Each finger of an air gripper is 9 mm thick and has a 3 mm hole through it, and a pin in that hole does two jobs: below the finger it locates the user's jaw in a 3.5 mm hole, and above it drives the finger. Measured up from the jaw end, the finger fills 2 to 11 mm and a loose roller with a 2.5 mm bore and 2.9 mm countersinks stands from 13.4 to 16.7 mm, pushed sideways at about 14.7 mm with up to 240 N when the stroke ends. The roller is already in place when the pin is pushed up into it blind, and 3,000 pins are used a year.

One turned piece keeps the jaw's location and the drive in line. The 3.5 mm head fills the first 2 mm and seats against the finger, and the shank is 3.01 mm, a press fit.

The end blow decides the steel. It acts 3.7 mm above the finger, so the 2.9 mm neck sees 240 x 3.7 / 2.39 = 370 MPa, time after time. I use C45 hardened to 52 HRC, ground, and nickel plated against rust. Plating leaves hydrogen in steel this hard, and the blows could then crack the neck, so the pins are baked at 200 °C for 24 hours, starting within 4 hours of plating.

Above the neck the pin steps down to a 2.4 mm tip. A 45° cone joins the two at 13.4 mm and fits the roller's countersink, so the roller rests on it, and a 0.2 mm radius eases the corner. The tip's end is chamfered 0.4 mm, so it finds the roller from about 0.6 mm off centre.

A relief under the head, 2.7 mm across, lets the wheel grind the shank and lets the head seat flat.

The model, in CadQuery:

```python
"""Finger pin. Its head locates the jaw, its tip carries the cam roller. Origin: the head's end."""

import cadquery as cq

JAW_Z = 2                       # the fingers' jaw face
LEAD = 0.3                      # lead-in chamfers
FINGER_H = 9
CAM_Z = 13.4
PIN_D, PIN_PRESS, PIN_NECK_D = 3, 0.01, 2.9         # the nickel adds 0.006 to the press
PIN_HEAD_D, PIN_TIP_D, PIN_L = 3.5, 2.4, 16.7
PIN_RELIEF_D, PIN_RELIEF_W = 2.7, 0.8
PIN_LEAD, PIN_ROOT_R = 0.4, 0.2                     # the tip's cone, and the radius at its root

PIN_SEAT_D = PIN_D + PIN_PRESS
PIN_SEAT_END = JAW_Z + FINGER_H - LEAD
PIN_ROOT = CAM_Z + (PIN_NECK_D - PIN_TIP_D) / 2     # a cone joins tip and neck, and the roller rests on it
PIN_PROFILE = [(PIN_TIP_D / 2 - PIN_LEAD, PIN_L), (PIN_TIP_D / 2, PIN_L - PIN_LEAD), (PIN_TIP_D / 2, PIN_ROOT), (PIN_NECK_D / 2, CAM_Z),
               (PIN_NECK_D / 2, PIN_SEAT_END + LEAD), (PIN_SEAT_D / 2, PIN_SEAT_END), (PIN_SEAT_D / 2, JAW_Z + PIN_RELIEF_W),
               (PIN_RELIEF_D / 2, JAW_Z + PIN_RELIEF_W), (PIN_RELIEF_D / 2, JAW_Z), (PIN_HEAD_D / 2, JAW_Z),
               (PIN_HEAD_D / 2, LEAD), (PIN_HEAD_D / 2 - LEAD, 0)]

pin = (
    cq.Workplane("XZ")
    .polyline([(0, PIN_L), *PIN_PROFILE, (0, 0)])
    .close()
    .revolve(360, (0, 0, 0), (0, 1, 0))
    .edges(cq.selectors.NearestToPointSelector((0, 0, PIN_ROOT)))
    .fillet(PIN_ROOT_R)
)

result = pin
```
